A four-wire cable leaves the metal housing of a robot finger's joint and crosses the joint's axis into a swinging arm. Without protection it would chafe on the housing's edges. Origin on the joint axis, z along it.
- Housing outlet: a round-ended slot, 9.6 × 6.6 mm in plan, centred at (0, -6.9), from z -10.2 to -7.2. It opens to the axis side through a wall face at y -4.3. That wall is only 1 mm thick: behind y -5.3 the outlet is part of the housing's wider and higher inside, from which the guide is put in.
- Cable: bundle of 1.9 mm, thin PTFE-insulated wires, running at z -9.3. It slides in and out a few millimetres and bends to either side as the arm swings 90° each way.
- Behind y -7.5 the cable needs the whole outlet for its loop.
- Nothing may stand out past y -4.3, where the arm passes.
- 3,000 a year, in a dry room.

The cable bends sideways, so what it needs are two round posts to bend on. Each horn has a 2 mm radius, and they stand 5 mm apart, which lets the 1.9 mm bundle swing over without being pinched. A roof 0.8 mm thick joins them and covers the metal above. The throat is 2.1 mm high, so the bundle can't double over itself and jam.

The housing's own floor closes the throat below. The part is therefore a plain bridge shape with no undercut, and a two-part mould makes it. PA6 slides well on PTFE insulation, and 3,000 a year pays for the small tool.

The guide leaves one metal edge bare: the front edge of the housing's floor, at y -4.3. The bundle's underside runs at z -10.25 and the floor lies at z -10.2, so the cable rests on that edge and, if it is sharp, chafes there as it slides and swings. A sill of 0.3 mm on the guide would cover the edge, but lift the bundle's top to z -8.0, against the upper edge of the arm's cable slot at z -8.3. The housing's designer is therefore asked to round the floor's edge to 0.2 mm and smooth it over the 7.1 mm width of the opening. The floor is 0.8 mm thick and bevelled by 0.5 mm outside, which leaves 0.3 mm of front face for the rounding. The guide fits as it is, but no cable may be run through a housing whose edge is still sharp.

Outside, it follows the outlet's round ends with 0.1 mm of play, so it finds its own place and is bonded there. It is cut off flat at y -4.3, flush with the wall, and at y -7.5 for the loop.

CAD program (build123d, mm):

```python
"""Cable guide. Lines the case's outlet: the cable slides between two round horns, which keep it off the metal's edges at the sides. The floor's front edge is the housing's, to be rounded to 0.2 there."""

from math import atan2, degrees, dist
from build123d import *

def heading(a, b):
    return degrees(atan2(b[1] - a[1], b[0] - a[0]))


HALF = 9.6
SIDE = 11
IDLER_STEP = -4.3
WALL = 0.8
OUTLET_D, OUTLET_H, OUTLET_RUN, OUTLET_Y = 6.6, 3, 3, -6.9  # cable outlet
THROAT_W, THROAT_H, THROAT_Y, HORN_R, GUIDE_BACK, GUIDE_PLAY = 5, 2.1, -5.8, 2, -7.5, 0.1  # the guide that lines it


def rectangle(u0, u1, v0, v1, radius=0, bevel=0):
    with BuildSketch() as s:
        with Locations(((u0 + u1) / 2, (v0 + v1) / 2)):
            Rectangle(u1 - u0, v1 - v0)
        if radius:
            fillet(s.vertices(), radius)
        if bevel:
            chamfer(s.vertices(), bevel)
    return s.sketch


def track(width, *points):
    with BuildSketch() as s:
        for a, b in zip(points, points[1:]):
            with Locations(((a[0] + b[0]) / 2, (a[1] + b[1]) / 2)):
                SlotCenterToCenter(dist(a, b), width, rotation=heading(a, b))
    return s.sketch


def outlet(play=0):
    return track(OUTLET_D - play, (-OUTLET_RUN / 2, OUTLET_Y), (OUTLET_RUN / 2, OUTLET_Y))


floor = WALL - SIDE
with BuildPart() as p:
    with BuildSketch(Plane.XY.offset(floor + THROAT_H)) as roof:
        add(outlet(GUIDE_PLAY))
        add(rectangle(-HALF, HALF, GUIDE_BACK, IDLER_STEP), mode=Mode.INTERSECT)
    extrude(amount=OUTLET_H - GUIDE_PLAY - THROAT_H)
    with BuildSketch(Plane.XY.offset(floor)):
        with Locations(*[(side * (THROAT_W / 2 + HORN_R), THROAT_Y) for side in (-1, 1)]):
            Circle(HORN_R)
        add(roof.sketch_local, mode=Mode.INTERSECT)
    extrude(amount=THROAT_H)

result = p.part
```
